Each female Luer lock on a sterile infusion valve is delivered closed, and may be closed again after use. Two closures go on every valve, 40 million a year.

Measured from the port's end face:

- socket 4.28 mm at the mouth, 6% taper on the diameter, 8 mm deep;
- hub 6.3 mm, with two opposite lugs at its end, 7.8 mm across and 3 mm wide;
- the valve's barrel begins 8.3 mm behind the face;
- a handle sweeps past 6.25 mm from the port's axis.

The closure must:

- seal 5.5 bar, and tighten on the taper before anything else bottoms;
- run on the lugs with a two-start right-hand thread, root 8 mm, crest 7 mm, lead 5 mm;
- come off with gloved fingers in under one turn;
- bear alcohol wipes.

The taper does the sealing, so the cone should yield to the socket: HDPE, moulded with an unscrewing sleeve round the cone.

The cone has a 3.98 mm tip and stands 2.6 mm out of the skirt, so it enters the socket before the thread takes hold. First touch comes at (4.28 − 3.98)/0.06 = 5.0 mm. The thread draws it 1.2 mm further, a squeeze of 0.07 mm on the diameter. The skirt then covers 3.6 mm of hub, which a 4.8 mm lead undoes in 270°; our unscrewing cores can't form the full 5 mm. Its floor is still 3.8 mm from the port's face, so the taper alone stops it.

A solid cone would sink. It is cored from the back to a wall of about 0.9 mm, with 1.2 mm at the closed tip. The skirt's bore is the thread's 8 mm root.

Eight ribs, 11.2 mm across, give grip and clear the handle by 0.65 mm.

The part in build123d (millimetres):

```python
"""Cap, along Z from the skirt's mouth, with the cone's tip toward -Z; once tight, the port's face lies at Z = 3.6."""

from math import radians, tan
from build123d import *

DRAFT = 0.6
SLOPE = tan(radians(DRAFT))
END_WALL = 1.2  # at the cone's tip and behind the skirt's floor
TAPER = 0.03  # a side: 6% on the diameter
CONE_D = 3.98
EDGE_BREAK = 0.2  # at a cone's tip and a socket's mouth
THREAD_D = 8
CAP_D, CAP_L = 10.2, 8.6
CAP_RIBS, CAP_RIB_D, CAP_RIB_W, CAP_RIB_START, CAP_RIB_END = 8, 11.2, 1.2, 1.4, 8
CAP_CORE_D, CAP_CONE_PROUD = 2.8, 2.6


def profile(points, plane=Plane.XZ, rounds=None):
    """A closed outline on a plane; rounds gives a radius for a corner's index."""
    with BuildSketch(plane) as outline:
        Polygon(*points, align=None)
        for corner, radius in (rounds or {}).items():
            fillet(outline.vertices().sort_by_distance((*points[corner], 0))[0], radius)
    return outline.sketch


floor, tip = CAP_L - END_WALL, -CAP_CONE_PROUD
with BuildPart() as cap:
    # Threaded skirt round a closed Luer cone, which is cored from the back
    revolve(profile([(0, tip), (CONE_D / 2, tip), (CONE_D / 2 + TAPER * (floor - tip), floor), (THREAD_D / 2, floor),
                     (THREAD_D / 2, 0), (CAP_D / 2 - SLOPE * CAP_L, 0), (CAP_D / 2, CAP_L), (CAP_CORE_D / 2, CAP_L),
                     (CAP_CORE_D / 2 - 0.25, tip + END_WALL), (0, tip + END_WALL)],
                    rounds={1: EDGE_BREAK, 2: 0.3, 3: 0.3, 5: 0.5, 6: 0.7, 8: 0.4}))
    with BuildSketch(-Plane.XY.offset(CAP_RIB_END)):
        with PolarLocations(CAP_RIB_D / 2, CAP_RIBS):
            RectangleRounded(CAP_RIB_W, CAP_RIB_W, 0.45, align=(Align.MAX, Align.CENTER))
    extrude(amount=CAP_RIB_END - CAP_RIB_START, taper=DRAFT)

result = cap.part
```
